Design one length of floor track for a travelling cutting gantry; 400 a year. Lengths butt end to end on site.

Datum: floor, track centreline, mid-length.
- Wheels 150 mm in diameter and 50 wide run at height 104, with up to 3,000 N each.
- Side rollers run at heights 87 to 102, their faces at least 46.08 apart across the track.
- A gear rack, 20 high and 2,086 long (332 pitches), lies along one side at height 65, its back 5.5 from the centreline. Its M8 threads are at ±104, ±417, ±625 and ±938.
- End stops with M8 threads at ±517 and ±547, height 37, seat 5.5 from the centreline: opposite the rack on one track, under it on the other.
- Joint plates are 32 high, with M14 bolts 30 from each end at height 38.
- M12 floor anchors stand 37 each side of the centreline, at −1,000, 0 and 1,000.
- An M6 earth bolt goes at mid-length, height 37.

Expect spatter and scale.

A rolled 24 kg/m rail section in C45 already has the foot, web and head this job needs, so only the working faces are machined. The head is milled to 46 wide and 104 high, which leaves the rollers 0.04 each side. Its 1 mm chamfers leave 44 of flat tread. Contact pressure is 0.418 × √(3,000 × 210,000 / (44 × 75)) ≈ 180 MPa, low for this steel.

The 11 mm web puts both seats at 5.5 from the centreline. Rack and stops are bolted through it by plain 9 mm holes, so the stops can sit on either side. Joint plates reach height 54 and the rack starts at 55, so they pass under it.

The ends are milled to 2,086, the rack's own length, so the teeth keep their pitch across a joint. Open notches 14 wide in the foot take the anchors. A 26 mm spot face at height 7 gives each washer a level seat on the sloping foot.

The model, in build123d:

```python
"""Rail. The fishplate holes also take the lifting shackles."""

import math
from build123d import *

UP = (0, 0, 1)
LEFT = (-1, 0, 0)
RIGHT = (1, 0, 0)
BACK = (0, 1, 0)
CUT = Mode.SUBTRACT
BOTH = (-1, 1)
CLEAR = {3: 3.4, 4: 4.5, 5: 5.5, 6: 6.6, 8: 9, 10: 11, 12: 13.5}
MODULE = 2
TOOTH_PITCH = math.pi * MODULE
LONG_RACK_TEETH = 332
LONG_RACK = LONG_RACK_TEETH * TOOTH_PITCH
LONG_RACK_HOLES = [s * y for s in BOTH for y in (104, 417, 625, 938)]
RAIL_LENGTH = LONG_RACK
RAIL_TOP, RAIL_HEAD, RAIL_FOOT, RAIL_WEB, RAIL_CHAMFER = 104, 46, 92, 11, 1
RAIL_FLANK = [(RAIL_FOOT / 2, 0), (RAIL_FOOT / 2, 7, 2), (RAIL_WEB / 2, 17, 5), (RAIL_WEB / 2, 78, 3), (RAIL_HEAD / 2, 82)]
LONG_RACK_Z, FISH_HOLE_D, FISH_HOLE_END, FISH_HOLE_Z = 65, 16, 30, 38  # fishplates 32 high and their M14 bolts pass under the rack
ANCHOR_PITCH, ANCHOR_NOTCH, ANCHOR_DEPTH = 1000, 14, 16
ANCHOR_SEAT, ANCHOR_SEAT_Z = 26, RAIL_FLANK[1][1]  # spot face for the washer; the rails are levelled on shims
ANCHORS = [(s * (RAIL_FOOT / 2 - ANCHOR_DEPTH + ANCHOR_NOTCH / 2), k * ANCHOR_PITCH) for s in BOTH for k in (-1, 0, 1)]
RAIL_RACK_HOLES = [(RAIL_WEB / 2, y, LONG_RACK_Z) for y in LONG_RACK_HOLES]
LONG_TRAVEL = 580
TRACK_BUFFER = (30, 30, 8)
WINDOW = 185
DOG_Y = WINDOW + LONG_TRAVEL / 2 + TRACK_BUFFER[1]
DOG_Z = 37
DOG_HOLES = (12, 42)


def at(point, way=UP):
    """A place whose Z axis points the given way; its X axis stays the machine's X where it can."""
    return Location(Plane(point, x_dir=BACK if way[0] else RIGHT, z_dir=way))


def about(half, middle=0):
    return middle - half, middle + half


def level(places, z):
    return [(p[0], p[1], z) for p in places]


def outline(corners, plane=Plane.XY):
    """A sketch through corners (u, v), or (u, v, radius) where they are rounded."""
    with BuildSketch(plane) as sketch:
        Polygon(*[c[:2] for c in corners], align=None)
        for u, v, radius in (c for c in corners if len(c) == 3):
            fillet(sketch.vertices().sort_by_distance((u, v, 0))[0], radius)
    return sketch.sketch


def prism(axis, span, corners, mode=Mode.ADD):
    """Extrudes an outline over a span of X (corners y, z), Y (x, z) or Z (x, y)."""
    plane, way = {"X": (Plane.YZ.offset(span[0]), RIGHT), "Y": (Plane.XZ.offset(-span[0]), BACK), "Z": (Plane.XY.offset(span[0]), UP)}[axis]
    extrude(outline(corners, plane), span[1] - span[0], dir=way, mode=mode)


def mirrored(half):
    """Completes an outline that is symmetric about u = 0."""
    return half + [(-c[0], *c[1:]) for c in reversed(half)]


def rods(d, starts, way, length, mode=Mode.ADD):
    with Locations(*[at(start, way) for start in starts]):
        Cylinder(d / 2, length, align=(Align.CENTER, Align.CENTER, Align.MIN), mode=mode)


def drill(d, starts, way, depth):
    rods(d, starts, way, depth, CUT)


web, head = RAIL_WEB / 2, RAIL_HEAD / 2
with BuildPart() as rail:
    prism("Y", about(RAIL_LENGTH / 2), mirrored(RAIL_FLANK + [(head, RAIL_TOP - RAIL_CHAMFER), (head - RAIL_CHAMFER, RAIL_TOP)]))
    drill(CLEAR[8], RAIL_RACK_HOLES, LEFT, RAIL_WEB)
    drill(FISH_HOLE_D, [(web, s * (RAIL_LENGTH / 2 - FISH_HOLE_END), FISH_HOLE_Z) for s in BOTH], LEFT, RAIL_WEB)
    drill(CLEAR[8], [(web, s * (DOG_Y + y), DOG_Z) for s in BOTH for y in DOG_HOLES], LEFT, RAIL_WEB)
    drill(6, [(web, 0, DOG_Z)], LEFT, RAIL_WEB)  # earth point
    with BuildSketch():  # notches for M12 anchors
        with GridLocations(RAIL_FOOT, ANCHOR_PITCH, 2, 3):
            SlotOverall(2 * ANCHOR_DEPTH, ANCHOR_NOTCH)
    extrude(amount=15, mode=CUT)
    drill(ANCHOR_SEAT, level(ANCHORS, ANCHOR_SEAT_Z), UP, 15)

result = rail.part
```
